The overhead guard of a ride-on warehouse truck needs support at its left rear corner, beside the step where the driver gets in.

- It stands on the steel base plate and carries the steel roof plate, whose underside is 2,189 mm higher. Both can be welded to.
- The cab floor and the ballast are cut away to at least 33 mm from its axis, on the sides toward the cab.
- On its outer side the truck's steel skirt curves past it, 30 mm from its axis and up to 180 mm above the base plate.
- A fallen load may rest on this corner: 20 kN downward.
- The driver pulls himself up by it: 500 N sideways at any height.
- He looks past it when reversing, so it should hide as little as possible.
- Dry halls.
- Quantity: 150 a year.

A slim post that people grip should be round, so this is a plain length of 60 x 5 tube in S235, sawn to 2,189 mm. It needs no other work, as both ends are welded square to flat plates.

The diameter comes from the room and the view: a radius of 30 just fits inside the skirt, and leaves 3 mm to the floor's cut-out. A tube that comes slightly over size is set that little toward the cab. Buckling is the case to check. Even if the ends were hinged, the tube would hold π² x 206,000 x 329,000/2,189² = 140 kN, seven times the load that may rest on it, which leaves something for the blow of its fall. A pull of 500 N at mid-height gives 500 x 2,189/4/10,980 = 25 MPa, again with hinged ends.

The part in build123d (millimetres):

```python
"""Rear post. The origin is on the floor under the truck's steering axis; +y points to the forks, and the base plate's top is at z = 95."""

from build123d import *

BASE_TOP = 95
WALL = 6
ROOF_TOP = 2290
REAR_POST = (-598, -47)
POST_D = 60
POST_WALL = 5
CUT = Mode.SUBTRACT


def boss(d, z0, z1, *centres, mode=Mode.ADD):
    add([Solid.make_cylinder(d / 2, z1 - z0, Plane((x, y, z0))) for x, y in centres or [(0, 0)]], mode=mode)


with BuildPart() as post:
    boss(POST_D, BASE_TOP, ROOF_TOP - WALL, REAR_POST)
    boss(POST_D - 2 * POST_WALL, BASE_TOP, ROOF_TOP - WALL, REAR_POST, mode=CUT)

result = post.part
```
